Coils around a test pool pull on a magnet inside a robot to cancel its last grams of weight. The magnet has to sit at the robot's centre, on an equipment deck.

Datum: the deck's top face, on the robot's axis.
- The magnet is a disc 40 mm across and 20 high, about 190 g, axis upright. Its middle belongs 12 mm above the datum, within 1 mm.
- The deck is 3 mm aluminium with a central 40 mm hole and four M3 threads on a 50 mm circle.
- A flat cap, 60 mm across and 4 thick, closes the top. Its four screws run through to the deck.
- A foam pad lies against the deck's underside, so the seat may not stand out below.
- The magnet is brittle and mustn't be squeezed or chipped. The seat must not disturb its field.
- Dry; two a year.

Steel would bend the field, and bare metal could chip the magnet's edge. Acetal does neither and turns cleanly, so the seat is one turned cup, 60 mm across and 22 high, with its screw holes drilled in a jig.

A pilot of 39.7 mm drops into the deck's hole and centres the cup. It is 2.5 mm long, so it stays inside the 3 mm deck and off the foam.

The bore is 40.2 mm, 0.2 mm over the magnet. Its floor lies 1.8 mm above the deck, so the magnet's middle comes to 11.8 mm, 0.2 mm under the target. Another 0.2 mm remains under the cap, which therefore clamps on the cup and never on the brittle disc. The wall is nearly 10 mm thick, and four 3.4 mm holes pass through it.

CAD program (build123d, mm):

```python
"""Magnet seat."""

import math
from build123d import *

CLEAR = {2: 2.4, 2.5: 2.9, 3: 3.4, 4: 4.5, 5: 5.5, 6: 6.6}
DECK_Z = (-15, 58)
DECK_T = 3
DECK_HOLE = 40
HOVER_D, HOVER_L, HOVER_PLAY = 40, 20, 0.2  # the magnet, and its play in the bore and under the cap
SEAT_D = 60
SEAT_PCD = 50
SEAT_PILOT = 2.5
SUB = Mode.SUBTRACT
ON_END = (Align.CENTER, Align.CENTER, Align.MIN)


def circle_of(diameter, count, first=0):
    return [(diameter / 2 * math.cos(a), diameter / 2 * math.sin(a)) for a in (math.radians(first + 360 * k / count) for k in range(count))]


def outline(points, plane=Plane.XY):
    with BuildSketch(plane) as sketch:
        with BuildLine():
            Polyline(*points, close=True)
        make_face()
    return sketch.sketch


def half_section(*points):
    """The sketch of a turned piece, from (diameter, z)."""
    return outline([(d / 2, z) for d, z in points], Plane.XZ)


def rod(d, z0, z1, spots=((0, 0),), plane=Plane.XY, mode=Mode.ADD):
    with Locations(*[Location(plane) * Pos(x, y, min(z0, z1)) for x, y in spots]):
        Cylinder(d / 2, abs(z1 - z0), align=ON_END, mode=mode)


SEAT_HOLES = circle_of(SEAT_PCD, 4)
LOWER_DECK = DECK_Z[0] + DECK_T
SEAT_H = HOVER_L / 2 - LOWER_DECK
SEAT_FLOOR = SEAT_H - HOVER_L - HOVER_PLAY

pilot, bore = DECK_HOLE - 0.3, HOVER_D + HOVER_PLAY
with BuildPart() as seat:
    revolve(half_section((0, -SEAT_PILOT), (pilot - 1, -SEAT_PILOT), (pilot, 0.5 - SEAT_PILOT), (pilot, 0), (SEAT_D, 0), (SEAT_D, SEAT_H), (bore + 2, SEAT_H), (bore, SEAT_H - 1), (bore, SEAT_FLOOR), (0, SEAT_FLOOR)), Axis.Z)
    rod(CLEAR[3], 0, SEAT_H, SEAT_HOLES, mode=SUB)

result = seat.part
```
